This part hangs the hip joint of a worn leg support from the wearer's belt. Datum: hip axis, x forward, y up; heights count from the face on which the belt lies.

- Belt: 60 mm wide, centred at y = 90, clamped by a frame that covers x = ±54, y = 30 to 130. M3 screws enter the frame from the wearer's side at (±49, 76.5), (±49, 103.5) and (0, 35).
- At the axis: a plain bush, 23 mm outside, 5.5 mm long under a 30 mm flange.
- A lever turns in it, 4 to 12 mm above the face, with a 30 mm hub. Stop its rear horn at x = −15 (15 N m) and its front horn at x = +15 (50 N m in misuse). The horns' flat faces end at y = 27.
- A 5 mm locking pin enters at radius 21, 100 degrees from forward, with 530 N.

A pad covers the back, so nothing may stand proud there. Sweat and rain reach it. Five a year.

The belt, the bush and two stops have to be tied together, and the stops set the strength. I mill the part from 6061 plate in two set-ups, with the stop block in one piece with the plate.

The plate is 6 mm thick, which houses the 5.5 mm bush and sinks the M3 heads. The block is 30 mm wide, so its flanks are the two stop faces. It runs from y = 16 to 29, 1 mm clear of hub and frame, and stands 12 mm above the plate to cover the lever's full thickness. Above the 3.5 mm corner radius each horn touches 7.5 × 8 mm. At 50 N m that is 2.15 kN, or 36 MPa. The locking pin's hole goes through block and plate, 18 mm in all.

The 30 mm neck sees 50,000 / 900 = 56 MPa in bending. At the belt it widens to a 108 × 48 mm wing that reaches the four outer screws. Three windows lighten it and leave 6 mm bars above and below. At 50 N m each bar takes about 240 N across; held at both ends over 29 mm, it sees 240 × 14.5 / 36, about 97 MPa.

The model, in FreeCAD:

```python
"""Drop plate. The hip axis is at x = y = 0. z = 0 is the wearer's face and z points away from the wearer, so the belt lies on z = 6."""

import math
import FreeCAD as App
import Part
from FreeCAD import Vector

PARK_R, PARK_HOLE_D, HIP_PARK_ANGLE = 21, 5.15, 100  # from forward; 530 N on the hip's pin at most
LEVER_BLEND = 3.5
BLOCK_FROM, BLOCK_TO = 16, 29  # above the hip axis
HIP_BUSH = (20, 23, 7)
FRAME_W, FRAME_H, FRAME_BAR, FRAME_AT = 108, 100, 10, 80  # its centre above the hip
FRAME_T = 12
FRAME_SCREW = (0, FRAME_AT - (FRAME_H - FRAME_BAR) / 2)  # into the lower bar
DROP_W = 30
DROP_T, DROP_EYE_D, DROP_R = 6, 40, 3
BLOCK_TOP = DROP_T + FRAME_T
WING_H, WING_BLEND = 48, 7  # behind the belt the drop plate reaches out under the frame's side bars
WING_WINDOWS, WING_WINDOW_H = [(-29.5, 29), (0, 16), (29.5, 29)], 36  # middle, width
BELT_AT = 90
BELT_HOLE_PITCH = (FRAME_W - FRAME_BAR) / 4
BELT_ROW = 13.5
BELT_SCREWS = [(x * BELT_HOLE_PITCH, BELT_AT + y * BELT_ROW) for y in (1, -1) for x in (2, -2)]  # M3 from behind: they draw the side bars onto the belt
CHAMFER = 0.5
CLEAR = {3: 3.4, 4: 4.5, 5: 5.5, 6: 6.6}
SINK = 2.24  # ISO 10642: head over thread diameter


def polar(r, angle, centre=(0, 0)):
    return (centre[0] + r * math.cos(math.radians(angle)), centre[1] + r * math.sin(math.radians(angle)))


def rims(part, d):
    """The round edges of that diameter, from below."""
    edges = [e for e in part.Edges if isinstance(e.Curve, Part.Circle) and e.isClosed() and abs(2 * e.Curve.Radius - d) < 0.01]
    return sorted(edges, key=lambda e: e.CenterOfMass.z)


def upright(part):
    """The straight edges along z of a box."""
    return [e for e in part.Edges if abs(e.Vertexes[0].Z - e.Vertexes[1].Z) > 0.01]


def countersunk(at, direction, r, sink_r, depth):
    """A hole with a 90 degree countersink at its mouth."""
    hole = Part.makeCylinder(r, depth, at, direction)
    return hole.fuse(Part.makeCone(sink_r, 0, sink_r, at, direction))


# outline
eye_r = DROP_EYE_D / 2
side = DROP_W / 2
blend_x = side + WING_BLEND
blend_y = math.sqrt((eye_r + WING_BLEND) ** 2 - blend_x ** 2)
blend_angle = math.degrees(math.atan2(blend_y, blend_x))
eye_end = polar(eye_r, blend_angle)
wing_x = FRAME_W / 2
low, high = BELT_AT - WING_H / 2, BELT_AT + WING_H / 2


def arc(s, *points):
    return Part.Arc(*[Vector(s * x, y, 0) for x, y in points]).toShape()


def line(s, *points):
    return Part.makeLine(*[Vector(s * x, y, 0) for x, y in points])


def flank(s):
    """One side of the outline, from the eye up to the top edge."""
    return [
        arc(s, eye_end, polar(WING_BLEND, 180 + blend_angle / 2, (blend_x, blend_y)), (side, blend_y)),
        line(s, (side, blend_y), (side, low - WING_BLEND)),
        arc(s, (side, low - WING_BLEND), polar(WING_BLEND, 135, (blend_x, low - WING_BLEND)), (blend_x, low)),
        line(s, (blend_x, low), (wing_x - DROP_R, low)),
        arc(s, (wing_x - DROP_R, low), polar(DROP_R, -45, (wing_x - DROP_R, low + DROP_R)), (wing_x, low + DROP_R)),
        line(s, (wing_x, low + DROP_R), (wing_x, high - DROP_R)),
        arc(s, (wing_x, high - DROP_R), polar(DROP_R, 45, (wing_x - DROP_R, high - DROP_R)), (wing_x - DROP_R, high)),
    ]


eye = arc(1, (-eye_end[0], eye_end[1]), (0, -eye_r), eye_end)
top = line(1, (wing_x - DROP_R, high), (-wing_x + DROP_R, high))
outline = Part.Wire([eye, *flank(1), top, *reversed(flank(-1))])
plate = Part.Face(outline).extrude(Vector(0, 0, DROP_T))

plate = plate.cut(Part.makeCylinder(HIP_BUSH[1] / 2, DROP_T))
for x, wide in WING_WINDOWS:
    window = Part.makeBox(wide, WING_WINDOW_H, DROP_T, Vector(x - wide / 2, BELT_AT - WING_WINDOW_H / 2, 0))
    plate = plate.cut(window.makeFillet(WING_BLEND, upright(window)))

# the hip lever's horns land on its flanks
block = Part.makeBox(DROP_W, BLOCK_TO - BLOCK_FROM, FRAME_T, Vector(-DROP_W / 2, BLOCK_FROM, DROP_T))
block = block.makeFillet(LEVER_BLEND, [e for e in upright(block) if e.CenterOfMass.y < BLOCK_FROM + 0.01])
plate = plate.fuse(block).removeSplitter()
plate = plate.makeChamfer(CHAMFER, [rims(plate, HIP_BUSH[1])[-1]])

park = Vector(*polar(PARK_R, HIP_PARK_ANGLE), BLOCK_TOP)
plate = plate.cut(countersunk(park, Vector(0, 0, -1), PARK_HOLE_D / 2, PARK_HOLE_D / 2 + CHAMFER, BLOCK_TOP))
for x, y in [FRAME_SCREW, *BELT_SCREWS]:
    plate = plate.cut(countersunk(Vector(x, y, 0), Vector(0, 0, 1), CLEAR[3] / 2, SINK * 3 / 2, DROP_T))

result = plate
Part.show(result)
```
